On a spray boom, liquid arrives through a hose tee that this part must hold above two carbon tubes. The tubes are 8 mm in diameter and 30 mm apart; the datum is midway between their axes. Brackets elsewhere on the boom carry them. From below, a loose plastic plate 8 mm thick, held only by this part's screws, backs them in half-round seats. It has M3 threads 5 mm to either side of the datum, and the part must grip the tubes against it. The tee's run lies parallel to the tubes, 21 mm above them. Its two M3 mounting eyes are 15 mm to either side along the run and 36 mm up, and their end faces stand 11 mm off the run's axis. Pushing a hose in by hand loads the tee with about 50 N. Mist and rinsing are constant, and 100 are made yearly.

The part is a clamp and an upright mounting face at right angles. Printing it in PA12 makes both in one piece, with no mould for 100 a year, and nylon needs no finish in the wet.

The clamp is 46 mm across and 16 mm along the tubes, twice the lower plate's thickness, so it steadies the tee against tipping. Its half-round seats stop 0.4 mm short of the tubes' middle, so the two screws close on the tubes before the parts touch.

The ear is 7 mm thick and starts 11 mm from the datum, flush with the tee's eyes. It widens from 16 mm at the clamp to 40 mm, to reach both bolts.

A 50 N push down the tee's upright branch acts about 14.5 mm from the ear's middle: 0.73 N m on a 16 x 7 mm root, or under 6 MPa.

The model, in FreeCAD:

```python
"""Feed saddle."""

import FreeCAD as App
import Part
from FreeCAD import Vector

BOTH = (-1, 1)
CLEAR = {3: 3.4, 4: 4.5, 5: 5.3}  # clearance holes
ROD_X = 15
ROD_D = 8
BRACKET_T, JAW_GAP, JAW_H, JAW_W, JAW_SCREW = 8, 0.4, 8, 46, 5
FEED_D = 22
FEED_EAR = 15
FEED_EAR_T = 7
HOSE_Z = 21  # above the rods


def rod_cap(length):
    cap = Part.makeBox(JAW_W, length, JAW_H - JAW_GAP, Vector(-JAW_W / 2, -length / 2, JAW_GAP))
    edges = [e for e in cap.Edges
             if e.CenterOfMass.z > JAW_H - 0.01 and abs(e.CenterOfMass.x) > JAW_W / 2 - 0.01]
    cap = cap.makeChamfer(2, edges)
    holes = [Part.makeCylinder(ROD_D / 2, length + 2, Vector(s * ROD_X, -length / 2 - 1, 0), Vector(0, 1, 0))
             for s in BOTH]
    holes += [Part.makeCylinder(CLEAR[3] / 2, JAW_H + 2, Vector(s * JAW_SCREW, 0, -1)) for s in BOTH]
    return cap.cut(holes)


# carries the feed tee
x = FEED_D / 2
top = HOSE_Z + FEED_EAR + 5
side = FEED_EAR + 5
profile = Part.makePolygon([
    Vector(x, -BRACKET_T, JAW_H - 1),
    Vector(x, BRACKET_T, JAW_H - 1),
    Vector(x, side, HOSE_Z),
    Vector(x, side, top),
    Vector(x, -side, top),
    Vector(x, -side, HOSE_Z),
    Vector(x, -BRACKET_T, JAW_H - 1),
])
ear = Part.Face(profile).extrude(Vector(FEED_EAR_T, 0, 0))
corners = [e for e in ear.Edges
           if e.CenterOfMass.z > top - 0.01 and abs(e.CenterOfMass.y) > side - 0.01]
ear = ear.makeFillet(4, corners)
ear = ear.cut([
    Part.makeCylinder(CLEAR[3] / 2, FEED_EAR_T + 2, Vector(x - 1, s * FEED_EAR, HOSE_Z + FEED_EAR), Vector(1, 0, 0))
    for s in BOTH
])

saddle = rod_cap(2 * BRACKET_T).fuse(ear).removeSplitter()

result = saddle
Part.show(result)
```
